- Purpose: catch the arc as it leaves a fixed contact and lead it onto a stack of steel splitter plates.
- Seat: the rear face of the top plate, which lies along a ray from the rotor's axis and ends 49 mm out. Cheeks stand 12 mm either side of its middle.
- Fixing: two 2 mm rivets, 6 mm either side of the middle, 45.5 mm out.
- The plate has a notch open toward the axis, with its root 38 mm out.
- The contact's horn has a nose of 1.5 mm radius, centred 28.4 mm out and 2.2 mm behind the seat. The arc should cross 2 to 3.5 mm of air from it.
- Live blades sweep to 27.3 mm from the axis; stay at least 4 mm beyond them.
- Made 90,000 times a year. It sees short, very hot arcs.

The job is to bring an edge of the plate stack close to the horn, so a flat tongue on a riveted base is enough. It is stamped from 1 mm DC01 and blackened, and needs no bends.

The tongue ends 32.5 mm from the axis. From there to the horn's round nose is about 2.7 mm, inside the range asked. The blades, at 27.3 mm, stay 5.2 mm away. The tongue hangs over the plate's notch, so the arc lands on it first and then runs outward to solid plate.

It widens from 6 mm at the tip to 10 mm at 41 mm, where the base begins. The tip's corners have a 2 mm radius.

The base is 23 mm wide, 0.5 mm clear of each cheek, and ends flush with the plate at 49 mm, set back by 0.6 mm in the middle. Its 2.1 mm rivet holes keep about 1.9 mm of metal to that edge.

The model, in build123d:

```python
"""Arc runner."""

from build123d import *

CHUTE_W = 24
PLATE_T = 1
END_PLATE_OUT = 49
RUNNER_TIP, RUNNER_ROOT = 32.5, 41  # a tongue toward the knife's horn
RIVET_D, RIVETS = 2, ((-6, 45.5), (6, 45.5))


def profile(corners):
    """A face through corners (x, y) or (x, y, radius), counter-clockwise."""
    with BuildSketch() as face:
        Polygon(*[c[:2] for c in corners], align=None)
        for x, y, radius in (c for c in corners if len(c) == 3):
            fillet(face.vertices().sort_by_distance((x, y, 0))[0], radius)
    return face.sketch


def both_sides(corners):
    """The right half of an outline, completed by its mirror image."""
    return [*corners, *[(-c[0], *c[1:]) for c in reversed(corners)]]


def runner_outline():
    edge, top = CHUTE_W / 2 - 0.5, END_PLATE_OUT
    return both_sides([(3, RUNNER_TIP, 2), (5, RUNNER_ROOT, 1), (edge, RUNNER_ROOT, 1), (edge, top, 0.5), (6.5, top, 0.5), (5.5, top - 0.6, 0.5)])


with BuildPart() as runner:
    extrude(profile(runner_outline()), amount=PLATE_T / 2, both=True)
    with Locations(*RIVETS):
        Hole(RIVET_D / 2 + 0.05)

result = runner.part
```
